We need the lower shell of a thin model-wing servo. It covers the motor and board and carries one frame screw. Datum: centre of its rim, x toward the lead, depths downward.

- Rim: 30.2 × 10.3 mm, corners R1.3. The part above has lips reaching 1 mm in.
- Motor: 12 mm round, 10 across flats, at x −6.6, 14.2 deep; terminals to 16.
- Board: 0.8 thick, x 0.6 to 13.2, rear face 1.45 behind the middle, lower edge 16.8 deep. It needs catching blind as the shell slides on.
- Rubber grommet in the +x end wall, centre 2.5 deep; neck 3.1 × 5.2, 0.9 long.
- Four 1.4 mm tapping screws at ±13.5, ±3.5, tips 6.4 deep.
- Frame screw: 3 mm, from the front, at x 0, 21.5 deep; frame face 1.1 behind the middle. It takes 13 N sideways.

The pocket is 11.5 mm thick and ends 27 mm below the rim. Dry bay; 20,000 a year.

The motor leaves at most 0.15 mm a side in a 10.3 mm shell, too little for a wall. So both broad faces get a 7.5 mm window over the motor, and the ends and corners carry the shell. At 20,000 a year I mould it in PA6-GF30, with a side slide for each window.

Below the motor a ledge stands 0.2 mm clear of its end, with a hollow between the ledges for the terminals. The floor is 1 mm. Two forks with funnelled mouths catch the board's edge, which nobody can see during closing.

The screws cut their own thread in 1.12 mm pilots, 7.2 deep. Under them the corners are cored from below to avoid thick plastic. The grommet's notch narrows from about 3.2 to 2.6 mm, which leads the rubber in and lets the mould shut along its edges.

The frame lug is 10 wide and 2.2 thick, which puts its back on the frame's face. Its 3.2 mm hole is countersunk from the front.

CAD program (build123d, mm):

```python
"""Bottom case. The origin is at the tip of the frame lug, under the middle of the rim; z points up, and -y to the front.
The rim, called the lower seam here, is at z = 24.5, so a depth in the brief is 24.5 - z."""

import math
from build123d import *

LENGTH, THICK, CORNER_R = 30.2, 10.3, 1.3  # at the lower seam, where the case is widest
DRAFT = 0.5
Z_BOTTOM = 6.5
Z_LOW_SEAM = 24.5
BOTTOM_EDGE_R = 0.5
WALL, FLOOR, RIB, INSIDE_R = 0.85, 1.0, 0.9, 0.3
LEAD_IN = 0.2
MOULD_PLAY = 0.1  # a side, at the board in its forks; the motor's end has twice as much
DRILL_POINT = 140
LUG_THICK = 2.2
LUG_R = 1.8
LUG_EDGE_R = 0.25
Z_FOOT_HOLE = 3
FOOT_WIDE = 10
LUG_HOLE = 3.2
FOOT_SINK = 4.3
WINDOW_WIDE, PANEL_WIDE, PANEL_DEEP = 7.5, 7.2, 0.05
SILL = 1.1  # the ledge under each window, just clear of the motor's cap
SCREW_X = 13.5
SCREW_Y = 3.5
SCREW_D = 1.4
SCREW_PILOT = 1.12
PILOT_DEEP = 7.2
SCREW_BOSS_R = 1.5
MOTOR_X = -6.6
MOTOR_D = 12
MOTOR_LONG = 20
Z_MOTOR = 30.3
POCKET_D, PASSAGE = 12.35, 3.9  # the can's pocket at the lower seam, and the opening on both sides of it
BAY_X = 0.4  # where the room beside the motor begins
BOARD_Y = 1.45
BOARD_THICK = 0.8
TOE_X, TOE_HIGH, FUNNEL_HIGH, FUNNEL = (6, 11), 2.4, 1.2, 0.6  # two forks on the floor catch its lower edge
NOTCH_WIDE = 2.9
NOTCH_HIGH = 5
NOTCH_LEAN = 3  # the mould shuts along the notch's edges, under the grommet's flange
CORNERS = [(sx * SCREW_X, sy * SCREW_Y) for sx in (-1, 1) for sy in (-1, 1)]
Z_MOTOR_END = Z_MOTOR - MOTOR_LONG
Z_SILL = Z_MOTOR_END - 2 * MOULD_PLAY


def level(z):
    return Plane.XY.offset(z)


def lean(height):
    """How far a drafted wall leans in over that height."""
    return abs(height) * math.tan(math.radians(DRAFT))


def outline(z):
    """The case's outer section at height z."""
    inset = lean(z - Z_LOW_SEAM)
    return patch(inset - LENGTH / 2, LENGTH / 2 - inset, inset - THICK / 2, THICK / 2 - inset, CORNER_R - inset)


def inside(z):
    """Half length and half width of the room at height z."""
    inset = lean(z - Z_LOW_SEAM) + WALL
    return LENGTH / 2 - inset, THICK / 2 - inset


def room(z, start=-LENGTH):
    """The room between the walls and the four screw bosses at a seam, from x = start on."""
    half_x, half_y = inside(z)
    with BuildSketch(mode=Mode.PRIVATE) as sk:
        Rectangle(2 * half_x, 2 * half_y)
        with Locations(*[(x + math.copysign(SCREW_BOSS_R, x), y + math.copysign(SCREW_BOSS_R, y)) for x, y in CORNERS]):
            RectangleRounded(4 * SCREW_BOSS_R, 4 * SCREW_BOSS_R, SCREW_BOSS_R - INSIDE_R, mode=Mode.SUBTRACT)
        with Locations((start, 0)):
            Rectangle(LENGTH, 2 * THICK, align=(Align.MAX, Align.CENTER), mode=Mode.SUBTRACT)
        fillet([v for v in sk.vertices() if abs(abs(v.X) - half_x) < 1e-6 or abs(abs(v.Y) - half_y) < 1e-6], INSIDE_R + 0.15)
    return sk.sketch


def patch(x0, x1, y0, y1, corner_r=0.0):
    with BuildSketch(mode=Mode.PRIVATE) as sk:
        with Locations(((x0 + x1) / 2, (y0 + y1) / 2)):
            Rectangle(abs(x1 - x0), abs(y1 - y0))
        if corner_r:
            fillet(sk.vertices(), corner_r)
    return sk.sketch


def disc(x, y, d):
    with BuildSketch(mode=Mode.PRIVATE) as sk:
        with Locations((x, y)):
            Circle(d / 2)
    return sk.sketch


def drafted(sketch, z0, z1, mode=Mode.ADD, taper=DRAFT, end_r=0.0):
    """Extrudes a plan from z0 to z1, up or down, narrowing by the draft; end_r rounds its far end."""
    way = (0, 0, math.copysign(1, z1 - z0))
    with BuildPart(mode=Mode.PRIVATE) as prism:
        extrude(level(z0) * sketch, amount=abs(z1 - z0), dir=way)
        if taper:
            draft(prism.faces().filter_by(Axis.Z, reverse=True), Plane((0, 0, z0), z_dir=way), taper)
        if end_r:
            fillet(prism.faces().sort_by(Axis((0, 0, 0), way))[-1].edges(), end_r)
    return prism.part if mode == Mode.PRIVATE else add(prism.part, mode=mode)


def lug_hole(x, z, sink_d, reach=LUG_THICK):
    """A lug's hole with its 90 degree countersink toward the front."""
    face, sink = LUG_THICK / 2, (sink_d - LUG_HOLE) / 2
    with BuildPart(mode=Mode.PRIVATE) as hole:
        with BuildSketch(Plane.XY.offset(z)):
            Polygon((x, reach), (x, -reach), (x + sink_d / 2 + 0.1, -reach), (x + sink_d / 2 + 0.1, -face - 0.1),
                    (x + LUG_HOLE / 2, sink - face), (x + LUG_HOLE / 2, reach), align=None)
        revolve(axis=Axis((x, 0, z), (0, 1, 0)))
    return hole.part


def window(z_end):
    """The motor's window through both broad faces, from the lower seam to z_end."""
    return drafted(patch(MOTOR_X - WINDOW_WIDE / 2, MOTOR_X + WINDOW_WIDE / 2, -THICK, THICK), Z_LOW_SEAM, z_end, Mode.PRIVATE)


def cable_notch():
    half = (NOTCH_WIDE + NOTCH_HIGH * math.tan(math.radians(NOTCH_LEAN))) / 2
    return drafted(patch(SCREW_X, LENGTH / 2 + 2, -half, half), Z_LOW_SEAM, Z_LOW_SEAM - NOTCH_HIGH, Mode.PRIVATE, NOTCH_LEAN)


def turned(points, mode=Mode.ADD):
    """Revolves a half section of (diameter, z) corners about z."""
    with BuildSketch(Plane.XZ, mode=Mode.PRIVATE) as sk:
        Polygon(*[(d / 2, z) for d, z in points], align=None)
    return revolve(sk.sketch, Axis.Z, mode=mode)


def point_long(d):
    """Length of a drill's point."""
    return d / 2 / math.tan(math.radians(DRILL_POINT / 2))


def bore(x, y, d, z0, z1, lead=0.0, drilled=False):
    """A round hole from its mouth at z0 to z1, with a lead-in chamfer; a drilled one ends in the drill's point."""
    way = math.copysign(1, z1 - z0)
    mouth = [(d + 2 * lead, z0), (d, z0 + way * lead)] if lead else [(d, z0)]
    add(Pos(x, y) * turned([(0, z0), *mouth, (d, z1), (0, z1 + way * drilled * point_long(d))], Mode.PRIVATE), mode=Mode.SUBTRACT)


def motor_bay(z_end, z_room):
    """Cuts the motor's pocket and windows to z_end, and the rooms beside it to z_room, from the lower seam."""
    drafted(disc(MOTOR_X, 0, POCKET_D), Z_LOW_SEAM, z_end, Mode.SUBTRACT)
    drafted(room(Z_LOW_SEAM, BAY_X), Z_LOW_SEAM, z_room, Mode.SUBTRACT, end_r=INSIDE_R / 1.5)
    drafted(patch(-inside(Z_LOW_SEAM)[0], BAY_X + RIB, -PASSAGE / 2, PASSAGE / 2, INSIDE_R + 0.15), Z_LOW_SEAM, z_room, Mode.SUBTRACT, end_r=INSIDE_R / 1.5)
    add(window(z_end), mode=Mode.SUBTRACT)


half_y, z_floor = THICK / 2 - SILL, Z_BOTTOM + FLOOR
with BuildPart() as part:
    drafted(outline(Z_LOW_SEAM), Z_LOW_SEAM, Z_BOTTOM, end_r=BOTTOM_EDGE_R)
    drafted(patch(-FOOT_WIDE / 2, FOOT_WIDE / 2, -LUG_THICK / 2, LUG_THICK / 2), Z_BOTTOM, 0)
    fillet(part.edges().filter_by(Axis.Y).group_by(Axis.Z)[0], LUG_R)
    cheeks = part.faces().filter_by(GeomType.PLANE).filter_by(lambda f: f.center().Z < Z_BOTTOM - 1 and abs(f.normal_at().Y) > 0.9)
    fillet(cheeks.edges().filter_by(lambda e: e.center().Z < Z_BOTTOM - 1), LUG_EDGE_R)
    add(lug_hole(0, Z_FOOT_HOLE, FOOT_SINK), mode=Mode.SUBTRACT)
    motor_bay(Z_SILL, z_floor)
    add(cable_notch(), mode=Mode.SUBTRACT)
    # shallow panels under the windows
    face = THICK / 2 - lean(Z_LOW_SEAM - Z_SILL) - PANEL_DEEP
    for side in (-1, 1):
        drafted(patch(MOTOR_X - PANEL_WIDE / 2, MOTOR_X + PANEL_WIDE / 2, side * face, side * THICK), Z_SILL, Z_BOTTOM, Mode.SUBTRACT, -DRAFT)
    # room for the motor's terminals, between the two sills
    drafted(patch(MOTOR_X - MOTOR_D / 2 + INSIDE_R, MOTOR_X + MOTOR_D / 2 - INSIDE_R, -half_y, half_y, half_y - INSIDE_R), Z_SILL, z_floor, Mode.SUBTRACT, end_r=INSIDE_R)
    # forks with a funnel for the board's lower edge
    front, rear, z_fork = BOARD_Y - BOARD_THICK - MOULD_PLAY, BOARD_Y + MOULD_PLAY, z_floor + TOE_HIGH
    for x in TOE_X:
        drafted(patch(x - RIB / 2, x + RIB / 2, front - FUNNEL - WALL, rear + FUNNEL + WALL), z_floor, z_fork)
        with BuildSketch(Plane.YZ.offset(x)):
            throat = lean(TOE_HIGH)
            Polygon((front, z_floor), (rear, z_floor), (rear + throat, z_fork - FUNNEL_HIGH), (rear + FUNNEL, z_fork),
                    (front - FUNNEL, z_fork), (front - throat, z_fork - FUNNEL_HIGH), align=None)
        extrude(amount=RIB, both=True, mode=Mode.SUBTRACT)
    # the screws' pilot holes; below them the bosses are cored from the underside
    for x, y in CORNERS:
        bore(x, y, SCREW_PILOT, Z_LOW_SEAM, Z_LOW_SEAM - PILOT_DEEP, LEAD_IN)
        drafted(disc(x, y, SCREW_D), Z_BOTTOM, Z_LOW_SEAM - PILOT_DEEP - FLOOR, Mode.SUBTRACT)

result = part.part
```
